- Carries a camera beside a robot's tool flange, looking down.
- Datum: tool axis x = 0, top face of the tool plate z = 0.
- The tool plate ends at x = -70 mm. It has two M5 threads at x = -54, y = ±14.
- The camera weighs 0.2 kg. Its mounting face is upright at x = -105, facing the tool axis, with M3 threads at y = ±10, z = 52. Its body spans z = 30 to 72.
- Keep clear of the robot flange, 82 mm across on the tool axis, and of two 7 mm screw heads at x = -65, y = ±28.
- Cables may pull 30 N at the camera's top.
- It moves with the wrist all day, indoors.
- 50 a year.

One fold joins the two faces: a foot on the tool plate and an upright against the camera. I cut it from 4 mm stainless 304 and bend it with a 4 mm inside radius. It needs no coating, and tumbling takes off the sharp edges.

The foot runs from x = -44 to the fold at -105, which leaves 3 mm to the robot flange. The width is 46, because the screw heads beside it begin at y = ±24.5; that leaves 1.5 each side. The upright ends at z = 68, above the M3 holes.

The foot overhangs the plate by 35, so the thickness matters. A pull of 30 N at z = 72 gives 2.2 N m. Across the two 5.5 mm holes, 35 of width remains, and the stress is about 23 MPa. The holes for the camera are 3.4.

The model, in CadQuery:

```python
"""Camera bracket."""

import cadquery as cq

CAMERA_X = -125
BRACKET_X = -54
BRACKET_SCREW = 14
BRACKET_T = 4
CLEAR = {3: 3.4, 4: 4.5, 5: 5.5, 6: 6.6, 8: 9, 10: 11}

BRACKET = [(BRACKET_X + 10, 0), (CAMERA_X + 20, 0), (CAMERA_X + 20, 68)]
CAMERA_SCREWS = (10, 52)

(foot, _), (back, _), (_, top) = BRACKET

part = (
    cq.Workplane("XZ")
    .moveTo(foot, 0)
    .lineTo(back + 2 * BRACKET_T, 0)
    .tangentArcPoint((back, 2 * BRACKET_T), relative=False)
    .lineTo(back, top)
    .lineTo(back + BRACKET_T, top)
    .lineTo(back + BRACKET_T, 2 * BRACKET_T)
    .tangentArcPoint((back + 2 * BRACKET_T, BRACKET_T), relative=False)
    .lineTo(foot, BRACKET_T)
    .close()
    .extrude(23, both=True)
)

bracket_holes = (
    cq.Workplane("XY")
    .pushPoints([(BRACKET_X, k * BRACKET_SCREW) for k in (-1, 1)])
    .circle(CLEAR[5] / 2)
    .extrude(BRACKET_T)
)
camera_holes = (
    cq.Workplane("YZ", origin=(back, 0, 0))
    .pushPoints([(k * CAMERA_SCREWS[0], CAMERA_SCREWS[1]) for k in (-1, 1)])
    .circle(CLEAR[3] / 2)
    .extrude(BRACKET_T)
)

result = part.cut(bracket_holes).cut(camera_holes)
```
